- Turning upright of a robot's neck. The head's yoke stands on it, and seven leads pass through it.
- Datum: centre of the face under the yoke; up is plus, x to the rear.
- Yoke feet: 3 thick, M4 screws at ±10, ±21; 4 mm dowels at x = -18 and -2, y = ±17. They leave 22.8 free in the middle.
- Bearings, 25 bore, inner ring 28.8 across: -39.5 to -32.5 and -65.5 to -58.5. Circlip under the lower one.
- Housing top: -29.5, with stop pins at radius 24 up to -21.5.
- Angle sensor: 25 bore with a 1.5 flat, -75.5 to -68.5.
- Slipping gear: -88 to -81, between two keyed plates, 2 thick and sunk flush in its faces. Below it, a 22 long spring, a third plate and a 10.5 high M25 × 1.5 nut press with 290 N.
- Loads: 80 N sideways at 144.5; 2.4 N·m of twist.
- Lead bushes: 18 outside.
- Quantity 2,000 a year.

The leads set the size: an 18 mm bore for their bushes fits inside the 25 mm bearings. At the upper bearing the side load gives 80 × 180.5 = 14,400 N·mm. On a 25/18 mm tube that is only 13 MPa, so aluminium is strong enough, and it turns from bar in one piece.

The flange is 58 mm across and 14 thick, to hold the yoke's four M4 threads and four pressed dowels. A 22 mm neck stands 4 mm up between the feet and carries the upper bush above them.

A 28 mm shoulder rests on the upper bearing's inner ring without touching its shield. Two grooves take circlips, one under the lower bearing and one as the stop over the clutch.

Below the bearings, two flats 1.5 mm deep key the friction plates while the gear stays free; they also drive the sensor. The foot is threaded for the nut. A cross hole at -24.5 takes a 5 mm pin that meets the housing's stops.

CAD program (CadQuery, mm):

```python
"""Pan spindle. Heights are from the floor that the robot stands on; the face under the yoke, the brief's datum, is at z = 570.5."""

import cadquery as cq

THIN_WALL = 2.5
SHEET, PLATE = 2, 3
EDGE_BREAK = 0.5
DOWEL = (4, 10)  # two of them locate each piece that sets a gear mesh or a bearing's line
DOWEL_PRESS = 0.02  # a dowel's hole is reamed this much under size
DOWEL_TIGHT = DOWEL[0] - DOWEL_PRESS
TOP_Z = 502
DISH_FLOOR = 568
HEAD_X = -10
PINION_W = 8
PINION_AT = 6
GEAR_W = 7
GEAR_AT = PINION_AT + (PINION_W - GEAR_W) / 2  # from the motor's face
LEDGE = 3
PAN_BEARING = (25, 37, 7, 28.8)  # 6805
PAN_HOUSING = (58, 36)
PAN_MOTOR_Z = 476
SPINDLE_Z, SPINDLE_BORE, SPINDLE_SHOULDER, SPINDLE_D, SPINDLE_FLANGE, SPINDLE_FLAT = 446, 18, 28, 36, (58, 14), 1.5
SPINDLE_NECK = (22, 4)
STOP_Z = 546
STOP_PIN = (5, 16)
PAN_SPRING_L = 22
YOKE_Z = DISH_FLOOR + THIN_WALL
YOKE_SCREWS = (20, 42)
YOKE_DOWELS = (16, 34)

TAPPED = {3: 6, 4: 10}  # depth of blind threads
DOWEL_DEPTH = DOWEL[1] - PLATE


def stepped(start, *steps, edge=EDGE_BREAK):
    """The (radius, z) outline of a shaft from (diameter, end) steps. Its two ends are chamfered, and so is a step down that has a third value, the chamfer."""
    points, z = [], start
    for diameter, end, *broken in steps:
        points += [(diameter / 2, z), *([(diameter / 2, end - broken[0]), (diameter / 2 - broken[0], end)] if broken else [(diameter / 2, end)])]
        z = end
    (r0, z0), (r1, z1) = points[0], points[-1]
    return [(r0 - edge, z0), (r0, z0 + edge), *points[1:-1], (r1, z1 - edge), (r1 - edge, z1)]


PAN_CLIP = (23.9, 1.2, 4.4)
PAN_GEAR_Z = PAN_MOTOR_Z + GEAR_AT
PAN_PLATES = [PAN_GEAR_Z + GEAR_W - SHEET, PAN_GEAR_Z, PAN_GEAR_Z - PAN_SPRING_L - SHEET]  # over and under the gear's web, and under the spring
PAN_CLIPS = [TOP_Z + PLATE - PAN_CLIP[1], PAN_PLATES[0] + SHEET]  # under the bearing, and over the clutch
PAN_GROOVES = [z + PAN_CLIP[1] for z in PAN_CLIPS]  # their upper flanks
PAN_SEAT_TOP = TOP_Z + PLATE + PAN_HOUSING[1] - LEDGE
SPINDLE_TOP = YOKE_Z + SPINDLE_NECK[1]
SPINDLE_OUTLINE = stepped(
    SPINDLE_Z, (PAN_BEARING[0], PAN_SEAT_TOP), (SPINDLE_SHOULDER, PAN_SEAT_TOP + LEDGE + 1), (SPINDLE_D, YOKE_Z - SPINDLE_FLANGE[1]),
    (SPINDLE_FLANGE[0], YOKE_Z, EDGE_BREAK), (SPINDLE_NECK[0], SPINDLE_TOP)
)


def cable_bore(diameter, start, end):
    """The outline of a bore from its end back to its start, with both mouths chamfered."""
    r = diameter / 2
    return [(r + EDGE_BREAK, end), (r, end - EDGE_BREAK), (r, start + EDGE_BREAK), (r + EDGE_BREAK, start)]


def clip_groove(clip, shoulder):
    groove, thickness, _ = clip
    return (
        cq.Workplane("XY", origin=(0, 0, shoulder - thickness - 0.1))
        .circle(groove)
        .circle(groove / 2)
        .extrude(thickness + 0.1)
    )


spindle = (
    cq.Workplane("XZ")
    .polyline([*SPINDLE_OUTLINE, *cable_bore(SPINDLE_BORE, SPINDLE_Z, SPINDLE_TOP)])
    .close()
    .revolve(360, (0, 0, 0), (0, 1, 0))
)
for top in PAN_GROOVES:
    spindle = spindle.cut(clip_groove(PAN_CLIP, top))

flat_y = PAN_BEARING[0] / 2 - SPINDLE_FLAT
flats = (
    cq.Workplane("XY", origin=(0, 0, SPINDLE_Z))
    .pushPoints([(0, -flat_y - 2.5), (0, flat_y + 2.5)])
    .rect(30, 5)
    .extrude(TOP_Z - SPINDLE_Z)
)
stop_hole = (
    cq.Workplane("YZ", origin=(-SPINDLE_D / 2, 0, STOP_Z))
    .circle((STOP_PIN[0] - DOWEL_PRESS) / 2)
    .extrude(SPINDLE_D / 2)
)

result = (
    spindle.cut(flats)
    .copyWorkplane(cq.Workplane("XY", origin=(0, 0, YOKE_Z)))
    .rarray(*YOKE_SCREWS, 2, 2)
    .hole(4, TAPPED[4])
    .copyWorkplane(cq.Workplane("XY", origin=(HEAD_X, 0, YOKE_Z)))
    .rarray(*YOKE_DOWELS, 2, 2)
    .hole(DOWEL_TIGHT, DOWEL_DEPTH)
    .cut(stop_hole)
)
```
